Splashed oil collects in a pocket at the end of a gearbox shaft and has to get into the shaft's hollow end bolt, which turns at up to 9,500 rpm. The piece that leads it there stays still in the aluminium case. It sits in a 42 mm bore, 5.5 mm deep, with a ledge at the bottom and the oil pocket beyond. Measure from the bore's mouth, inward positive. A steel shim covers the mouth outside 40.4 mm diameter. The bolt's head, 31 mm across, reaches in to 3.5 mm; its 8 mm hexagon socket is 9 mm deep, and from there a 7.5 mm bore runs on to the bolt's end at −17 mm, where the shaft's wider bore takes over. Oil runs from −30 to 120 °C. Each gearbox has two, so 400,000 a year.

A cup with a spout can do it in one moulding. The floor closes the pocket off from the bearing, and oil can leave only through the middle. There the spout runs right through the turning bolt and ends at −19 mm, 2 mm past the bolt's end. A spout that ended at −4 mm would be too short: it would stop 1.5 mm before the socket's floor, where the bolt's bore begins with a step 0.25 mm inward of the flats, so the oil would be flung back out of the socket's open mouth and not into the shaft. Past the bolt, oil is flung onto the wall of the shaft's wider bore, and the bolt's end keeps it from running back. The spout tapers to 6 mm across at its tip and clears the bolt's bore by at least 0.5 mm all round. Its own bore, 4.2 mm at the tip, flares toward the pocket, and its outside stays at least 0.6 mm off the socket's flats.

The floor is 1.2 mm thick and clears the bolt's head by 0.8 mm. The rim is 42.1 mm across, a light press in the 42 mm bore, with a tapered lead-in. The shim overlaps the rim by about 0.85 mm and keeps it from working out. When the case is closed over the shafts, the spout's tip enters the bolt's head 22.5 mm before the case is home. The shafts must stand central by then: the tip has 1 mm to spare all round in the socket, and 0.75 mm where it enters the bolt's bore.

PA6-GF30 stands the hot oil. Near-even walls, 1.2 mm in the cup and 0.9 to 1 mm in the spout, and slight draft suit injection moulding at this volume.

The model, in CadQuery:

```python
"""Oil funnel. A cup round the end bolt's head. Oil gathers behind its floor and runs through the spout into the shaft. The bearing's shim keeps it in."""

import cadquery as cq

FUNNEL_R = 21
FUNNEL_DEPTH = 5.5
FUNNEL_WALL = 1.2
SPOUT = (3.3, 19)  # radius, reach: it ends 2 mm past the bolt's end


def turned(profile):
    """A section of (r, z), revolved about Z."""
    return cq.Workplane("XZ").polyline(profile).close().revolve(360, (0, 0), (0, 1))


(spout, reach), floor, rim = SPOUT, FUNNEL_DEPTH - FUNNEL_WALL, FUNNEL_R + 0.05

result = turned([
    (spout - 1.2, -reach),
    (spout - 0.3, -reach),
    (spout + 0.1, floor),
    (rim - FUNNEL_WALL - 0.1, floor),
    (rim - FUNNEL_WALL, 0.2),
    (rim, 0.2),
    (rim, 3),
    (rim - 0.1, FUNNEL_DEPTH - 0.8),
    (rim - 0.5, FUNNEL_DEPTH),
    (spout - 0.4, FUNNEL_DEPTH),
    (spout - 0.9, floor),
])
```
